Each arm of the drone is a 30 mm carbon tube held at two places between the hub's plates. We need the lower half of that hold; a matching upper half closes over it. Take the tube's axis as datum: the lower plate's face is 19 mm below it and the upper plate's 19 mm above.

The two places are 74 mm apart, and full thrust puts up to 0.94 kN on one of them, up or down. At the inner place the arm must also be kept from turning about its own axis. One design should serve both places. The lower half must stay on its plate when the upper plate is lifted off, and a broken arm must slide out lengthwise. Neighbours leave 11 mm along the tube. Across it there are 52 mm, 26 to each side of the axis, because at one outer place the plates are notched for the tank's filler neck. It gets wet with spray. We need 1,920 a year.

The saddle is a short block milled from 6061-T6, with a half-round seat for the 30 mm tube. It is 45 mm wide and 8 mm along the tube, inside the 11 mm allowed. It stops 0.4 mm short of the tube's axis, so that the two halves grip the tube before they meet.

Two M4 threads run right through, 18.5 mm to each side. A short screw from below fixes the saddle to its plate, and a long one from above closes the clamp in the same thread. The upper plate can therefore come off while the saddle stays. At 0.94 kN each side takes 470 N.

Under the tube 4 mm of metal remains. An M3 thread through it takes a screw whose end enters a hole in the tube and sets the arm's angle. The outer saddles leave it empty, which keeps all sixteen alike. Tumbling takes off the burrs, and anodising with the threads masked protects the rest.

CAD program (FreeCAD, mm):

```python
"""Root saddle."""

import FreeCAD as App
import Part
from FreeCAD import Vector

TUBE_D = 30
HUB_GAP = 38
CLAMP_W, CLAMP_T, CLAMP_SCREW, CLAMP_SPLIT, CLAMP_CORNER = 45, 8, 18.5, 0.4, 1


def rod(d, start, end):
    way = Vector(*end) - Vector(*start)
    return Part.makeCylinder(d / 2, way.Length, Vector(*start), way)


def clamp_half(d, width, height, screw, hole):
    """Half of a split clamp: the tube's axis is the origin, and the half lies toward -y."""
    half = Part.makeBox(width, height - CLAMP_SPLIT, CLAMP_T, Vector(-width / 2, -height, -CLAMP_T / 2))
    corners = [e for e in half.Edges if abs(e.BoundBox.ZLength - CLAMP_T) < 0.01]
    half = half.makeFillet(CLAMP_CORNER, corners)
    half = half.cut(rod(d, (0, 0, -CLAMP_T), (0, 0, CLAMP_T)))
    for s in (-1, 1):
        half = half.cut(rod(hole, (s * screw, 0, 0), (s * screw, -height, 0)))
    return half


saddle = clamp_half(TUBE_D, CLAMP_W, HUB_GAP / 2, CLAMP_SCREW, 4)
saddle = saddle.cut(rod(3, (0, 0, 0), (0, -HUB_GAP / 2, 0)))

result = saddle
Part.show(result)
```
